In a toy's battery box, a contact meets one end of an AA cell and passes its current to a wire. Heights are from the box's bottom face.
- The bay is 54.8 mm between end walls, with a like contact at the other end. Cells are 49.2 to 50.5 mm long, with their axis at 8.8 mm.
- Cells are pushed in from below, past the contact. One of a box's two end contacts meets a flat end, the other a button 5.1 mm across.
- At the wall: a lip that stands 2 mm into the bay, with an opening 9.8 mm wide from 1.4 to 18.5 mm. Above a ledge at 5.0 mm, slots 0.7 mm deep widen it to 12.2 mm. The lid closes the top at 18.5 mm.
- Wire: 1.2 mm, soldered at 17 mm height, 4.2 mm to one side.
- Up to 2 A. Contact must hold through knocks and many cell changes.
- It drops in from above, without fasteners.
- 120,000 a year.

The contact must follow 1.3 mm of variation in cell length without taking a set, which calls for spring steel. It is stamped from 0.3 mm strip and nickel-plated for a clean contact surface.

The plate is 9.6 mm wide, with a 1.2 mm wing on each side. The wings drop into the slots, rest on the ledge and are held down by the lid.

A 4 mm wide tongue is cut free in the plate and bent out from its root at 16.8 mm. It rises at 21° to a rounded crown on the cell's axis, 3.2 mm from the wall. Beyond the crown it falls back at 25°, so that a flat end coming from below, kept off the wall by the lip, rides up the ramp.

A button enters the lip's opening, and can catch. Pushed straight in, with the far tongue not pressed back, the longest cell has its button 54.8 - 3.2 - 50.5 = 1.1 mm from the wall, and the ramp's free tip lies at 1.9 mm. But the cell's shoulder, 1.2 mm behind the button's face, gets there first: at 2.3 mm it holds the crown back by 0.9 mm, and so the tip by some 0.9 × 11 / 8 = 1.2 mm, to 0.7 mm, and the button passes. Button end first and at a slant, the shoulder leans away. At 10°, against the lip's lower edge, it passes the crown at 2.0 + 7.4 × 0.18 = 3.3 mm and doesn't press the tongue, while the button's upper edge comes at 2.0 + 4.4 × 0.18 - 1.2 = 1.6 mm: under the tip, and force would then bend the tongue. So each cell must go in flat end first, pressed back to the lip there. Its button then stands 54.8 - 2.0 - 50.5 = 2.3 mm from the wall and clears the tip by 0.4 mm. I ask the lid's designer for the words "flat end first" on the lid's inner face, behind each cell's place, in letters 2.5 mm high and raised by 0.3 mm, to be read from below in the empty bay. The contact stays the same for it. A cell forced in against the mark can still bend the tongue.

Two tongues share the squeeze: (6.4 - 4.3) / 2 = 1.0 mm each on the longest cell and 0.4 mm on the shortest. As the plate flexes too, I estimate 2 to 7 N, to be tested. Pressed back to the lip, a tongue gives 3.2 - 2.0 = 1.2 mm, at up to 7 × 1.2 / 1.05 = 8 N, and its root sees 8 × 8 / 0.06 = 1,070 MPa, within hardened strip. A 1.5 mm hole takes the wire.

The model, in build123d:

```python
"""End contact. y is the height from the box's bottom face, z runs from the end wall into the bay, and x = 0 is the cell's axis."""

import math
from build123d import *

DOOR_LIP = 5
CELL_PITCH = 15
CELL_Z = 8.8
CONTACT_T, CONTACT_W, CONTACT_Z, WING = 0.3, 9.6, (1.6, 18.3), 1.2  # its wings lie in slots between a ledge and the lid
TONGUE_W, TONGUE_ROOT, TONGUE_GAP, TONGUE_RADIUS = 4, 16.8, 0.8, 1.2  # its crown bears on the cell's axis, with 2 to 7 N on cells of 49.2 to 50.5
TONGUE_ANGLE, RAMP_ANGLE, RAMP_LENGTH = 21, 25, 2.6  # up to the crown, and down again behind the bay's lip to lead the cell in
TONGUE_LENGTH = (TONGUE_ROOT - CELL_Z - (2 * TONGUE_RADIUS + CONTACT_T) * math.sin(math.radians(TONGUE_ANGLE))) / math.cos(math.radians(TONGUE_ANGLE))
TONGUE_SLOT, CONTACT_CORNER = 12.6, 0.5
WIRE_HOLE, WIRE_ASIDE, WIRE_HOLE_Z = 1.5, 4.2, 17
CUT = Mode.SUBTRACT


def polar(radius, degrees):
    return Vector(radius * math.cos(math.radians(degrees)), radius * math.sin(math.radians(degrees)))


def contact_width(cells):
    return CONTACT_W + (cells - 1) * CELL_PITCH


def tongues(cells):
    return [(k - (cells - 1) / 2) * CELL_PITCH for k in range(cells)]


def contact_plan(cells):
    w, (y0, y1), ledge = contact_width(cells) / 2, CONTACT_Z, DOOR_LIP + 0.05
    half = [(w, y0), (w, ledge), (w + WING, ledge), (w + WING, y1)]
    return half + [(-x, y) for x, y in half[::-1]]


def wire_hole(cells):
    return tongues(cells)[0] - WIRE_ASIDE, WIRE_HOLE_Z


cells = 1

inner, outer = TONGUE_RADIUS, TONGUE_RADIUS + CONTACT_T
root, rise, fall = Vector(TONGUE_ROOT, outer), polar(TONGUE_LENGTH, 180 - TONGUE_ANGLE), polar(RAMP_LENGTH, 180 + RAMP_ANGLE)
crown = root + polar(inner + outer, -90 - TONGUE_ANGLE) + rise
with BuildSketch(Plane.YZ) as side:
    with BuildLine():
        tips = []
        for first, second in ((inner, outer), (outer, inner)):
            foot = CenterArc(root, first, -90, -TONGUE_ANGLE) @ 1
            Line(foot, foot + rise)
            brow = CenterArc(crown, second, 90 - TONGUE_ANGLE, TONGUE_ANGLE + RAMP_ANGLE) @ 1
            tips.append(Line(brow, brow + fall) @ 1)
        Line(*tips)
        Line((TONGUE_ROOT, 0), (TONGUE_ROOT, CONTACT_T))
    make_face()
with BuildPart() as part:
    with BuildSketch() as plate:
        Polygon(*contact_plan(cells), align=None)
        fillet(plate.vertices(), CONTACT_CORNER)
        with Locations(*[(x, TONGUE_ROOT) for x in tongues(cells)]):
            Rectangle(TONGUE_W + 2 * TONGUE_GAP, TONGUE_SLOT, align=(Align.CENTER, Align.MAX), mode=CUT)
        with Locations(wire_hole(cells)):
            Circle(WIRE_HOLE / 2, mode=CUT)  # for the wire; the die's pilot
    extrude(amount=CONTACT_T)
    for x in tongues(cells):
        extrude(Pos(x, 0) * side.sketch, TONGUE_W / 2, both=True)

result = part.part
```
